A gripper frame turns round a fixed spindle by rolling a rack along this gear, which stands still. Heights are along the spindle.
- Spindle: 45 mm, with two opposite keys, 10 mm wide, 45 mm long and 3 mm proud, from 132 to 177 mm.
- Taper roller bearings stand below and above, their inner rings at 129 and 179 mm. One locknut must be able to draw these rings together until the bearings have no play, with this part between them.
- Rack: module 3, 20 degree teeth, 25.4 mm wide, centred at 145.3 mm. Its pitch line passes 60 mm from the axis and it pushes with 4.95 kN.
- A 10 mm locking pin comes in radially at 167.5 mm, its tip 42 mm from the axis. It must lock every 22.5 degrees over half a turn and hold 294 N m. Seen from above, that half turn starts and ends 45 degrees anticlockwise of a key. At mid-turn the rack meets the gear 45 degrees anticlockwise of a key, at a gap between two of the rack's teeth.
- 80 a year.

A pitch radius of 60 mm at module 3 gives 40 teeth. They are 25.4 mm wide like the rack: 4.95 kN / (25.4 x 3 x 0.39) = 167 MPa at the root. C45 carries that, and induction hardening protects the flanks. The teeth are thinned by 0.2 mm for backlash.

Above the teeth stands a 100 mm ring with sixteen blind holes of 10.3 mm, one every 22.5 degrees all the way round. The pin enters 8 mm: 294 N m / 46 mm = 6.4 kN, or 80 MPa on the hole's side. The ring is hardened too. Half a turn needs only nine holes, but the gear slides onto its two keys either way round. With nine, a gear fitted half a turn wrong would give the pin a hole at only two of its nine places; with sixteen, both ways are right.

The hub is 49.8 mm long in a 50 mm gap. If it filled the gap, the locknut would clamp the hub and never set the bearings.

Two keyways share 297 N m, 6.6 kN each, about 63 MPa on the 3 mm that each key stands proud. The blank is turned, hobbed, then broached.

The part in CadQuery (millimetres):

```python
"""Pinion. With the ring that the locking pin enters; its hub stands on the lower cone."""

import math
import cadquery as cq


def cos(a):
    return math.cos(math.radians(a))


def sin(a):
    return math.sin(math.radians(a))


def polar(r, a):
    return (r * cos(a), r * sin(a))


B32009 = (45, 75, 20)
DECK_Z = 199
ROTATION_BEARINGS = (109, DECK_Z - 20)
MODULE, TEETH, BACKLASH, RACK, RACK_Z = 3, 40, 0.2, 25.4, 145.3
PITCH_R, PINION_Z = MODULE * TEETH / 2, (RACK_Z - RACK / 2, RACK_Z + RACK / 2)
PINION_FLOAT = 0.2  # its hub is that much shorter than the room between the cones, so that the locknut can take up all their play
KEY_W = 10
HUB_KEY_DEEP = 3.3
TURN_LOCK_Z = 167.5
TURN_LOCK_R = 50
TURN_LOCKS = [22.5 * k for k in range(16)]  # all the way round, so that the gear may go onto its keys either way

bore, low, high = B32009[0] + 0.04, ROTATION_BEARINGS[0] + B32009[2], ROTATION_BEARINGS[1] - PINION_FLOAT
base, root, tip = PITCH_R * cos(20), PITCH_R - 1.25 * MODULE, PITCH_R + MODULE


def flank(r):
    roll = math.acos(min(base / r, 1))
    return math.degrees((math.pi * MODULE / 2 - BACKLASH) / (2 * PITCH_R) + math.tan(math.radians(20)) - math.radians(20) - math.tan(roll) + roll)


radii = (root, root + 1, root + 2.2, PITCH_R, (PITCH_R + tip) / 2, tip)
tooth = [(r, -flank(r)) for r in radii] + [(r, flank(r)) for r in reversed(radii)]

gear = (
    cq.Workplane("XY", origin=(0, 0, PINION_Z[0]))
    .polyline([polar(r, a + 360 * k / TEETH) for k in range(TEETH) for r, a in tooth])
    .close()
    .extrude(PINION_Z[1] - PINION_Z[0])
)
ring = cq.Workplane("XY", origin=(0, 0, PINION_Z[1])).circle(TURN_LOCK_R).extrude(TURN_LOCK_Z + 8 - PINION_Z[1])
hub = cq.Workplane("XY", origin=(0, 0, low)).circle(57 / 2).extrude(high - low)

keyways = (
    cq.Workplane("XY")
    .box(B32009[0] + 2 * HUB_KEY_DEEP, KEY_W, DECK_Z, centered=(True, True, False))
    .edges("|Z")
    .fillet(0.5)
)

pinion = (
    gear.union(ring)
    .union(hub)
    .faces(">Z")
    .workplane(origin=(0, 0, 0))
    .hole(bore)
    .faces(">Z")
    .edges(cq.selectors.RadiusNthSelector(0))
    .chamfer(0.8)
    .cut(keyways)
)

# a blind hole ends in the drill's point
lock_d, lock_deep = 10.3, 10
drill = (
    cq.Workplane("XY", origin=(0, 0, TURN_LOCK_Z))
    .polyline([
        (TURN_LOCK_R, 0),
        (TURN_LOCK_R, lock_d / 2),
        (TURN_LOCK_R - lock_deep, lock_d / 2),
        (TURN_LOCK_R - lock_deep - 0.3 * lock_d, 0),
    ])
    .close()
    .revolve(360, (0, 0, 0), (1, 0, 0))
)
for a in TURN_LOCKS:
    pinion = pinion.cut(drill.rotate((0, 0, 0), (0, 0, 1), a))

result = pinion
```
